On the wrist of a toy rover's arm stands a small ornamental drill, which a child spins with a finger. This part joins the two. The wrist has a 4.2 mm hole through 6.3 mm, with a recess at least 5.0 mm wide and 1.0 mm deep at each face, and a 45° lead-in, 0.4 mm deep, from each recess to the bore. The drill has a 4.2 mm bore with the same recess and lead-in at its mouth, and 4.85 mm above its underside the bore opens into a cross window, 4.0 mm wide and 1.5 mm high, whose sill can hold a catch. The drill must turn without rubbing on the wrist, stay on in play, and come off again by hand. Loads are those of a fingertip. We need 100,000 a year.

Both neighbours have the same bore, so the pin carries the same snap peg at each end. The shank is 4.1 mm, free to turn in 4.2. A slot 1.4 mm wide and 5.7 mm deep splits it into two prongs, whose beads measure 4.8 mm across and spring out behind the bore. Their ramps are 25°, so a firm pull releases them.

Between the pegs is a neck 4.8 mm thick and 1.2 mm long, which holds the drill clear of the wrist.

The prongs must spring each time the drill is taken off, hence acetal. The pin is injection moulded lying in the parting, with its slots along the draw. The gate sits on the middle of the neck, which touches neither neighbour, so its stub can't rub.

The model, in build123d:

```python
"""Drill pin, lying along X. Its neck starts at x = 0, on the wrist's side; the drill goes on the +X end."""

import math
from functools import cache
from build123d import *

PITCH = 12.7
LAYER = PITCH / 2
PLAY = 0.05  # from each end of the neck to the neighbour's face
HOLE_D = 4.2
RECESS_D, RECESS_DEPTH = 5.0, 1.0  # takes a peg's collar or bead
LEAD_IN = (RECESS_D - HOLE_D) / 2
BORE_END = LAYER - PLAY - RECESS_DEPTH - LEAD_IN  # from the end of the neck
COLLAR_D, SHANK_D, TIP_CHAMFER = 4.8, 4.1, 0.3
CATCH, CATCH_ANGLE, NOSE_ANGLE, CREST_W = 0.3, 25, 30, 0.1
SLOT_W, SLOT_DEPTH = 1.4, 5.7
PEG_ROOT = 0.3  # how far a peg reaches back into its piece
DRILL_LIFT = 1.2  # the neck of its pin


def turned(half_section, axis):
    """A solid of revolution about X or Z, from (along, radius) corners."""
    with BuildPart() as solid:
        with BuildSketch(Plane.XY if axis == Axis.X else Plane.ZX):
            with BuildLine():
                Polyline((half_section[0][0], 0), *half_section, (half_section[-1][0], 0), close=True)
            make_face()
        revolve(axis=axis)
    return solid.part


def slope_run(rise, degrees):
    return rise / math.tan(math.radians(degrees))


def crescents(crown, radius):
    """A swelling on the back of both prongs, from the (x, y) corners of its crown.
    It is round about an axis beside the peg's, so that all of it clears the bore when the prong springs in."""
    beside = max(y for _, y in crown) - radius
    with BuildPart() as pair:
        with Locations((0, beside, 0), (0, -beside, 0)):
            add(turned([(x, y - beside) for x, y in crown], Axis.X))
    return pair.part


def bead(catch, tip, radius):
    """Its ramp lies on the bore's edge at x = catch; its nose leads it in."""
    crown = HOLE_D / 2 + CATCH
    crest = catch + slope_run(CATCH, CATCH_ANGLE)
    nose = (tip - crest - CREST_W) * math.tan(math.radians(NOSE_ANGLE))
    return crescents([(crest - slope_run(crown - radius, CATCH_ANGLE), radius), (crest, crown), (crest + CREST_W, crown), (tip, crown - nose)], radius)


def prong_gap(tip, depth, root_w, tip_w):
    """The slot runs along Z, the way the mould opens."""
    root = tip - depth + root_w / 2
    with BuildPart() as gap:
        with BuildSketch():
            with BuildLine():
                Polyline((root, -root_w / 2), (tip, -tip_w / 2), (tip, tip_w / 2), (root, root_w / 2))
                ThreePointArc((root, root_w / 2), (tip - depth, 0), (root, -root_w / 2))
            make_face()
        extrude(amount=COLLAR_D, both=True)
    return gap.part


def shank(root, tip):
    """Along X, from the (x, radius) corners of its root to a chamfered tip."""
    radius = root[-1][1]
    return turned([*root, (tip - TIP_CHAMFER, radius), (tip, radius - TIP_CHAMFER)], Axis.X)


def split_end(root, catch, tip):
    """A shank that ends in two prongs with a bead."""
    with BuildPart() as end:
        add(shank(root, tip))
        add(bead(catch, tip, root[-1][1] - PLAY))
        add(prong_gap(tip, SLOT_DEPTH, SLOT_W, SLOT_W), mode=Mode.SUBTRACT)
    return end.part


def collar(seat):
    """The corners of a peg's root, which reaches to x = seat in the recess."""
    return [(-PEG_ROOT, COLLAR_D / 2), (seat, COLLAR_D / 2), (seat + (COLLAR_D - SHANK_D) / 2, SHANK_D / 2)]


@cache
def peg():
    """The snap peg along X, from the end of the neck."""
    return split_end(collar(PLAY + RECESS_DEPTH), BORE_END, LAYER - PLAY)


with BuildPart() as pin:
    add(peg(), rotation=(0, 0, 180))
    with Locations((DRILL_LIFT / 2, 0, 0)):
        Cylinder(COLLAR_D / 2, DRILL_LIFT, rotation=(0, 90, 0))
    with Locations((DRILL_LIFT, 0, 0)):
        add(peg())

result = pin.part
```
